Carries the large gear of a helical stage and drives a hollow worm.

- Datum: the stage's mounting face; plus is into the stage.
- Worm: bore 19 from -41.5 to -4.5, with a 6 x 6 x 25 key from -33.5 to -8.5.
- Seal 20 x 35 x 7 from 4 to 11. Its lip must not be cut at assembly, and the bearing behind it is fitted over its track.
- Ball bearings: 20 x 42 x 12 from 12 to 24, and 12 x 32 x 10 from 43 to 53.
- Gear: bore 16 from 28 to 42, 5 x 5 x 12 key from 29 to 41, then a 1 mm spacer.
- Load: 20 Nm at 175 rpm, both ways. The teeth push with 570 N round, 220 N inward and 200 N along.
- Oil on the gear side. Yearly need: 4,000.

The shaft is stepped down from one collar, so that everything goes on from its own end. The collar is 25 mm across and 4 long. The large bearing stops against one side and the gear against the other. Thrust one way goes through the collar to the large bearing, and the other way through the spacer to the small one.

The gear's seat is the weakest section. Less its 3 mm keyway, 13 mm is left: 16 x 20,200 / (π x 13³) = 47 N/mm² in shear. C45 carries that without case-hardening. Only the seal's track needs a hard surface, and induction gives it one.

The shaft is turned from both ends, and journals and track are ground. The track is 19.96 mm, just under the 20.01 journal, so the bearing passes without scraping it. A cone 1.5 mm long leads from the 19 mm end up to the track, so the lip rides up instead of catching.

Both keyways have round ends, which hold the keys lengthwise.

The model, in OpenSCAD:

```openscad
// Gear shaft.

$fn = 96;

EDGE = 0.4;
K5 = 0.01;
TRACK = 0.04;
BALL_6201 = [12, 32, 10];  // ISO 15
KEY_16 = [5, 3];    // DIN 6885, by shaft: width, depth in shaft
KEY_19 = [6, 3.5];
GEAR_Z0 = 28;
GEAR_Z1 = 42;
CARRIER_END = 24;
GEAR_BEARINGS = [12, 43];

GEAR_BORE = 16;
WORM_KEY = [19, -21, 25];  // shaft diameter, middle, length
GEAR_KEY = [16, 35, 12];

START = -40;
END = GEAR_BEARINGS[1] + BALL_6201[2];

// Radii along the shaft
worm_r = (19 - 0.02) / 2;
track_r = (20 - TRACK) / 2;
bearing_r = (20 + K5) / 2;
collar_r = 25 / 2;
gear_r = (GEAR_BORE + 0.03) / 2;
end_r = (BALL_6201[0] + K5) / 2;

module shaft_body() {
    rotate_extrude()
        polygon([
            [0, START],
            [17.5 / 2, START],
            [worm_r, START + 1.5],
            [worm_r, 0],
            [track_r, 1.5],
            [track_r, GEAR_BEARINGS[0] - 0.5],
            [bearing_r, GEAR_BEARINGS[0] - 0.5],
            [bearing_r, CARRIER_END],
            [collar_r - EDGE, CARRIER_END],
            [collar_r, CARRIER_END + EDGE],
            [collar_r, GEAR_Z0 - EDGE],
            [collar_r - EDGE, GEAR_Z0],
            [gear_r, GEAR_Z0],
            [gear_r, GEAR_Z1 - EDGE],
            [gear_r - EDGE, GEAR_Z1],
            [end_r, GEAR_Z1],
            [end_r, END - EDGE],
            [end_r - EDGE, END],
            [0, END]
        ]);
}

// A round-ended key, lying along the shaft in its seat
module make_key(key, size) {
    width = size[0];
    translate([key[0] / 2 - size[1], 0, key[1]])
        rotate([0, 90, 0])
            linear_extrude(width)
                hull()
                    for (side = [-1, 1])
                        translate([side * (key[2] - width) / 2, 0])
                            circle(d = width);
}

difference() {
    shaft_body();
    make_key(WORM_KEY, KEY_19);
    make_key(GEAR_KEY, KEY_16);
}
```
